The slide joins the lower and upper axis of a flat X-Y module. Datum: x from mid-width, y back from the module's front, z from the lower carriages' tops.
- Carriages: x = ±14.6, y = 52 and 132.5; two M2 threads each, 8 apart along y, 1.5 deep.
- Lower nut block: 5 wide at x = 3, top at z = 1.2, M2 at y = 37.5 and 42.3.
- Upper rails: 5 wide, 85 long, x = ±19.5, mid y = 87.5, M2 from below every 15; seats at z = 4 or lower.
- Upper drive: blocks 5 thick at y = 58.9 and 124.2, M2 at x = 4.2 ± 6; gears behind y = 130, between x = -9.6 and 7.8, dip 1.1 below the seats.
- Sensors at y = 50.5: reading head x = -7.3, z = 8.2, M1.6 at (-4.7, 46.9) and (-9.9, 54.1); limit board x = 4.6, z = 10.2, M2 at (4.6, 48.1).
- Flat leads pass down at (10.5, 113) to a clamp with M2 at (-3.5, 116.9) and (1.5, 116.9).
- 3 mm magnets face down at (-23.1, 83.6) and (23.1, 91.4).
- A tape scale, 46 long in x and 5 wide, is bonded to the plain underside at (0, 102.5).

Load: 17 N sideways, up to 150 ahead of y = 0. 40 a year.

Height is short, so the slide is a plate of 3.5 mm, 52 mm wide and 99.5 long, milled from 6061 on both faces and anodised.

The carriage screws sit in counterbores 1.7 mm deep. An M2 x 3 screw then passes 1.8 mm of plate and enters 1.2 of the 1.5 mm thread. The upper rails are screwed from below. One lies against a shoulder 0.8 mm high; the other has none and is set parallel to it.

A groove 1.2 mm deep in the underside keys the lower nut block, and a tongue at the front carries it forward. The rear edge is notched where the gears dip in. A plinth raises the reading head 4.7 mm above the plate, and a boss on it the limit board 2 mm more. With a small rib, the plinth squares the two drive blocks.

Leads lie in a groove 1.2 mm deep and go down through a slot of 7 x 10 mm.

The part in CadQuery (millimetres):

```python
"""Cross slide. Here z counts from the module's underside: the lower carriages' tops, the brief's z = 0, lie at z = 9."""

import cadquery as cq

FLOOR = 3
TRAVEL = 20
RAIL_W = 5
RAIL_PITCH = 15
RAIL_HOLES = 6
GUIDE_H = 6
CARRIAGE_HOLES = 8
X_RAIL_Y = (52, 132.5)
X_CARRIAGE_X = 14.6
Y_RAIL_L = 85
Y_RAIL_X = 19.5
Y_RAIL_MID = 87.5
RAIL_SCREWS = [(k - (RAIL_HOLES - 1) / 2) * RAIL_PITCH for k in range(RAIL_HOLES)]
SHOULDER_H = 0.8
CROSS_W, CROSS_Y, CROSS_T, TONGUE_W, TONGUE_Y = 52, (40, 139.5), 3.5, 8, 34
GEAR_NOTCH = (-10, 9, 129)  # left, right and front edge: the Y gears dip into the slide
CROSS_Z = FLOOR + GUIDE_H
CROSS_TOP = CROSS_Z + CROSS_T
PLINTH_W, PLINTH_FRONT, PLINTH_Z, RIB_X = 23, 45.4, 17.2, (-8, 1)  # plinth and rib square the blocks of the Y drive
LOOP_SLOT = (10.5, 113, 7, 10)  # x, y, width, length: the Y leads go down here, bedded in silicone
LEAD_LANE, LEAD_GROOVE = (-10, 11.5, 64), (4.2, 1.2)  # they are bonded in a groove that leads there: its left end, its corner; width, depth
DRIVE_SEAT = 2.5
CROSS_SCREWS = [(s * X_CARRIAGE_X, y + h * CARRIAGE_HOLES / 2) for y in X_RAIL_Y for s in (-1, 1) for h in (-1, 1)]
SCREW_L = 59
NUT_SEAT = 31
THRUST_FLANGE_T = 0.7
BEARING_FLANGE_T = 0.6
AXIS_H = 5.2
BLOCK_T = 5
BLOCK_SCREW = 6
TAIL_Z = (-1, 2.5)
TAIL_L = 18
TAIL_SCREWS = (10.5, 15.3)
END_BLOCK_X = SCREW_L + BEARING_FLANGE_T
NUT_MID = NUT_SEAT + BLOCK_T / 2
X_DRIVE_AT = (-30.5, 27, DRIVE_SEAT + AXIS_H)
Y_DRIVE_AT = (4.2, Y_RAIL_MID + NUT_MID, CROSS_TOP + AXIS_H)
BLOCK_X = (-THRUST_FLANGE_T - BLOCK_T / 2, END_BLOCK_X + BLOCK_T / 2)
BLOCK_SCREWS = [(x, s * BLOCK_SCREW) for x in BLOCK_X for s in (-1, 1)]
Y_BLOCK_SCREWS = [(Y_DRIVE_AT[0] + y, Y_DRIVE_AT[1] - x) for x, y in BLOCK_SCREWS]
X_TAIL_SCREWS = [(X_DRIVE_AT[0] + NUT_MID, X_DRIVE_AT[1] + t) for t in TAIL_SCREWS]
HEAD_SCREWS = [(-3.6, -2.6), (3.6, 2.6)]
BOSS_D = 5
MAGNET_D = 3
MAGNET_T = 1
LIMIT_SCREW = (0, -2.4)
LIMIT_BOSS_H = 2
HALL_X = 3.9
HALL_Y = 3
X_LIMIT_AT = (3, 87.5)
Y_HEAD_AT, Y_LIMIT_AT = (-7.3, 50.5), (4.6, 50.5)
Y_LIMIT_SCREW = (Y_LIMIT_AT[0], Y_LIMIT_AT[1] + LIMIT_SCREW[1])
LIMIT_REACH = TRAVEL + 3.1  # south poles face the Hall switches, which trip beyond the travel's end and before the buffers
X_MAGNETS = [(X_LIMIT_AT[0] - HALL_Y + s * LIMIT_REACH, X_LIMIT_AT[1] + s * HALL_X) for s in (-1, 1)]
CLAMP_SCREWS = [(s * 2.5, 3.9) for s in (-1, 1)]
LOOP_AT = (-1, 95)
LOOP_R = 18
SLIDE_CLAMP_AT = (LOOP_AT[0], LOOP_AT[1] + LOOP_R)
PITCH = {1.6: 0.35, 2: 0.4, 2.5: 0.45, 3: 0.5, 4: 0.7, 5: 0.8, 6: 1, 8: 1.25}
CLEAR = {1.6: 1.8, 2: 2.4, 2.5: 2.9, 3: 3.4, 4: 4.5, 5: 5.5, 6: 6.6, 8: 9}
PAN_BORE, PAN_UNDER, PAN_OVER, PAN_CARRIAGE = 4.4, 1.7, 1.3, 1.7  # ISO 7045 M2: diameter, depth from below, from above and over a carriage; flat seats let rails and blocks float into line


def level(z):
    """Horizontal workplane at height z."""
    return cq.Workplane("XY", origin=(0, 0, z))


def block(x0, x1, y0, y1, z0, z1):
    return cq.Workplane("XY", origin=(x0, y0, z0)).box(x1 - x0, y1 - y0, z1 - z0, centered=False)


def rounded(x0, x1, y0, y1, z0, z1, radius):
    """Pocket or pad with rounded corners."""
    return block(x0, x1, y0, y1, z0, z1).edges("|Z").fillet(radius)


def tapped(work, spots, z, d, depth):
    """Blind thread, with the core hole two pitches deeper."""
    pitch = PITCH[d]
    return work.copyWorkplane(level(z)).pushPoints(spots).cboreHole(d - pitch, d, depth, depth + 2 * pitch)


def counterbored(work, spots, seat):
    """For ISO 7045 M2."""
    return work.copyWorkplane(level(CROSS_TOP)).pushPoints(spots).cboreHole(CLEAR[2], PAN_BORE, seat, CROSS_T)


Y_HEAD_SCREWS = [(Y_HEAD_AT[0] - v, Y_HEAD_AT[1] + u) for u, v in HEAD_SCREWS]
SLIDE_CLAMP_SCREWS = [(SLIDE_CLAMP_AT[0] + x, SLIDE_CLAMP_AT[1] + y) for x, y in CLAMP_SCREWS]


def make_cross_slide():
    half, nut = CROSS_W / 2, X_TAIL_SCREWS[0][0]
    (x, y, width, length), (left, lane, across), (wide, deep) = LOOP_SLOT, LEAD_LANE, LEAD_GROOVE
    bracket, end_block = (Y_DRIVE_AT[1] - at for at in BLOCK_X)
    slide = (
        rounded(-half, half, *CROSS_Y, CROSS_Z, CROSS_TOP, 2)
        .union(block(nut - TONGUE_W / 2, nut + TONGUE_W / 2, TONGUE_Y, CROSS_Y[0], CROSS_Z, CROSS_TOP))
        .union(block(-half, -Y_RAIL_X - RAIL_W / 2, PLINTH_FRONT, Y_RAIL_MID + Y_RAIL_L / 2, CROSS_TOP, CROSS_TOP + SHOULDER_H))  # shoulder of the left rail
        .union(block(-PLINTH_W / 2, PLINTH_W / 2, PLINTH_FRONT, end_block - BLOCK_T / 2, CROSS_TOP, PLINTH_Z))
        .union(block(*RIB_X, bracket + BLOCK_T / 2, GEAR_NOTCH[2], CROSS_TOP, CROSS_TOP + SHOULDER_H))
        .cut(rounded(*GEAR_NOTCH, CROSS_Y[1] + 5, CROSS_Z, CROSS_TOP, 1.6))
        .union(level(PLINTH_Z).center(*Y_LIMIT_SCREW).circle(BOSS_D / 2).extrude(LIMIT_BOSS_H))
        .cut(rounded(x - width / 2, x + width / 2, y - length / 2, y + length / 2, CROSS_Z, CROSS_TOP, 2))
    )
    for groove in ((left, lane + wide / 2, across - wide / 2, across + wide / 2), (lane - wide / 2, lane + wide / 2, across - wide / 2, y)):
        slide = slide.cut(rounded(*groove, CROSS_TOP - deep, CROSS_TOP, 1.6))
    slide = slide.cut(rounded(nut - BLOCK_T / 2 - 0.05, nut + BLOCK_T / 2 + 0.05, TONGUE_Y - 3, X_DRIVE_AT[1] + TAIL_L + 2.5,
                              CROSS_Z, X_DRIVE_AT[2] + TAIL_Z[1], 2.2))  # keys the X nut block
    slide = counterbored(slide, CROSS_SCREWS, PAN_CARRIAGE)
    slide = counterbored(slide, X_TAIL_SCREWS + SLIDE_CLAMP_SCREWS, PAN_OVER)
    from_below = [(s * Y_RAIL_X, Y_RAIL_MID + y) for s in (-1, 1) for y in RAIL_SCREWS] + Y_BLOCK_SCREWS
    slide = (
        slide.copyWorkplane(level(CROSS_Z))
        .pushPoints(from_below).circle(CLEAR[2] / 2).cutBlind(CROSS_T)
        .pushPoints(from_below).circle(PAN_BORE / 2).cutBlind(PAN_UNDER)
    )
    slide = tapped(slide, Y_HEAD_SCREWS, PLINTH_Z, 1.6, 3.2)
    slide = tapped(slide, [Y_LIMIT_SCREW], PLINTH_Z + LIMIT_BOSS_H, 2, 4.8)
    return slide.copyWorkplane(level(CROSS_Z)).pushPoints(X_MAGNETS).circle((MAGNET_D + 0.1) / 2).cutBlind(MAGNET_T / 2)


result = make_cross_slide()
```
